The lead screw of a miniature servo needs a radial bearing at its gear end. Measure from the outer end of the seat in the nylon housing, outward positive.

The seat is 1.95 mm across (±0.035) and 1.3 mm deep, with a spot face 2.6 mm across and about 0.05 mm deep around its mouth. The slider's room begins at −1.3 mm; stay out of it. The screw's ground journal is 1.32 mm across and runs from −1.4 to +0.45 mm; inboard of it the screw is threaded, 1.6 mm over the crests. The screw is already in place when this part goes in from outside. The gear's hub starts at +0.7 mm and can come up to 0.4 mm closer in damp air.

The load is about 0.35 N radial at up to 19,500 rpm, with a drop of oil. Thrust is taken elsewhere. We need 100,000 a year.

Going in after the screw lets the bore be smaller than the thread. It is 1.35 mm, which leaves 0.03 mm of running play on the journal.

At 19,500 rpm the journal slides at 1.35 m/s, under only 0.35 / (1.32 × 1.5) = 0.18 MPa. Oiled brass carries that, and C360 turns cleanly. The bush is turned and drilled from rod in one holding, so bore and outside are concentric.

The outside is 2.0 mm, 0.05 mm tight in the seat. Its first 0.3 mm is a 15° cone that starts at 1.84 mm and finds the hole. A 0.1 mm chamfer at the bore's inner mouth leads it over the journal. A flange 2.5 mm across and 0.25 mm thick stops the press at the right depth, and still leaves 0.45 mm to the gear's hub.

CAD program (CadQuery, mm):

```python
"""Bush. The flange stands on z = 0; the plain seat below it ends in a lead-in cone."""

from math import radians, tan
import cadquery as cq

LEAD_IN, TAPER = 0.1, 15  # chamfers at the mouths of bores; the angle of lead-in cones
BUSH_D = 2.0
BUSH_BORE = 1.35
BUSH_L = 1.25
BUSH_NOSE_L = 0.3
FLANGE_D, FLANGE_T = 2.5, 0.25

bush = (
    cq.Workplane("XZ")
    .polyline(
        [
            (BUSH_BORE / 2 + LEAD_IN, -BUSH_L),
            (BUSH_D / 2 - BUSH_NOSE_L * tan(radians(TAPER)), -BUSH_L),
            (BUSH_D / 2, BUSH_NOSE_L - BUSH_L),
            (BUSH_D / 2, 0),
            (FLANGE_D / 2, 0),
            (FLANGE_D / 2, FLANGE_T),
            (BUSH_BORE / 2, FLANGE_T),
            (BUSH_BORE / 2, LEAD_IN - BUSH_L),
        ]
    )
    .close()
    .revolve(360, (0, 0), (0, 1))
)

result = bush
```
